Each arm of a spray drone carries a motor controller on top of its round carbon tube. Two saddles under the tube hold it down.

- Tube: 50 mm outside, with a 2 mm wall. It must not be drilled or notched here.
- Controller: 0.38 kg, resting on the tube. Its case is 54 mm wide, with its underside 15 mm above the tube's axis. At each saddle it has a lug on either side, 8 mm thick, with its underside 16 mm above the tube's axis and a hole for an M4 x 20 screw 32 mm from the axis. The screws come from above.
- The joint must draw tight on tubes of slightly different size and stay tight under rotor vibration.
- It hangs in the open among spray and rain.
- The drone has eight of these, so 1600 are needed a year.

Seen along the tube, the saddle is a flat shape: half a ring with two ears. So I cut it by laser from 6061-T6 plate and only drill and tap the ears afterwards. A bent strap would be lighter, but it would have no depth for threads and would need loose nuts under the arm.

The half ring has the tube's 25 mm radius and is 4.5 mm thick, so it presses evenly on the carbon. The ears reach 14 mm above the axis. That leaves 2 mm to the controller's lugs, but only 1 mm to its case, which overhangs each ear by 2 mm. A tube 0.2 mm under size takes up about 0.2 mm of that, so the screws can still pull until the tube is gripped.

Each ear is 12 mm deep and tapped M4 right through; the screw fills 10 mm of it. The plate is 9.53 mm thick, which leaves 2.8 mm of metal either side of the thread and spreads the grip along the tube. Anodising keeps off corrosion.

The screws go in with medium thread lock, so that vibration doesn't loosen them, and are tightened to 0.8 N m, which pulls with about 1 kN each. They pull 4.75 mm outside the middle of the ring's wall. Bending and pull together load its 4.5 x 9.53 mm section to about 170 MPa, and 6061-T6 yields at 276 MPa. An M4's usual 2 N m would bend the ears for good.

The part in build123d (millimetres):

```python
"""Controller saddle. The tube's axis is z, and y points up to the controller."""

import math
from collections import namedtuple
from build123d import *

SIDES = (-1, 1)  # right, left
PITCH = {3: 0.5, 4: 0.7, 5: 0.8, 6: 1, 8: 1.25}  # ISO 261, coarse
TUBE_D = 50
ESC_LUG_Y = 32
SADDLE_T, SADDLE_WALL, SADDLE_EAR = 9.53, 5, (2, 14)
Bore = namedtuple("Bore", "at along d depth kind", defaults=["drill"])  # kinds: drill, ream, bore, pocket, tap, tap through


def holes(bores):
    """Cuts these holes into the open part. A blind thread has its core drilled three pitches deeper."""
    cutters = []
    for b in bores:
        mouth = Plane(Vector(b.at), z_dir=Vector(b.along))
        cutters.append(Solid.make_cylinder(b.d / 2, b.depth, mouth))
        if b.kind == "tap":
            cutters.append(Solid.make_cylinder((b.d - PITCH[b.d]) / 2, 3 * PITCH[b.d], mouth.offset(b.depth)))
    for cutter in cutters:
        add(cutter, mode=Mode.SUBTRACT)


def outline(corners, plane=Plane.XY):
    """A face through corners (u, v), or (u, v, radius) where they are rounded."""
    face = Face(Wire.make_polygon([c[:2] for c in corners]))
    for u, v, radius in (c for c in corners if len(c) == 3):
        face = face.fillet_2d(radius, [min(face.vertices(), key=lambda p: math.hypot(p.X - u, p.Y - v))])
    return plane * (face if face.normal_at().Z > 0 else -face)


AHEAD = (0, -1, 0)


def saddle_holes():
    return [Bore((s * ESC_LUG_Y, SADDLE_EAR[1], SADDLE_T / 2), AHEAD, 4, SADDLE_EAR[1] - SADDLE_EAR[0], "tap through") for s in SIDES]


r, (low, top) = TUBE_D / 2, SADDLE_EAR
with BuildPart() as saddle:
    with BuildSketch():
        Circle(r + SADDLE_WALL - 0.5)
        split(bisect_by=Plane.XZ)
        half = [(r + SADDLE_WALL - 0.5, 0), (r + SADDLE_WALL - 0.5, low), (ESC_LUG_Y + 6, low, 2), (ESC_LUG_Y + 6, top, 2)]
        add(outline(half + [(-c[0], *c[1:]) for c in half[::-1]]))
        Circle(r, mode=Mode.SUBTRACT)
        Rectangle(2 * r, top, align=(Align.CENTER, Align.MIN), mode=Mode.SUBTRACT)
    extrude(amount=SADDLE_T)
    holes(saddle_holes())

result = saddle.part
```
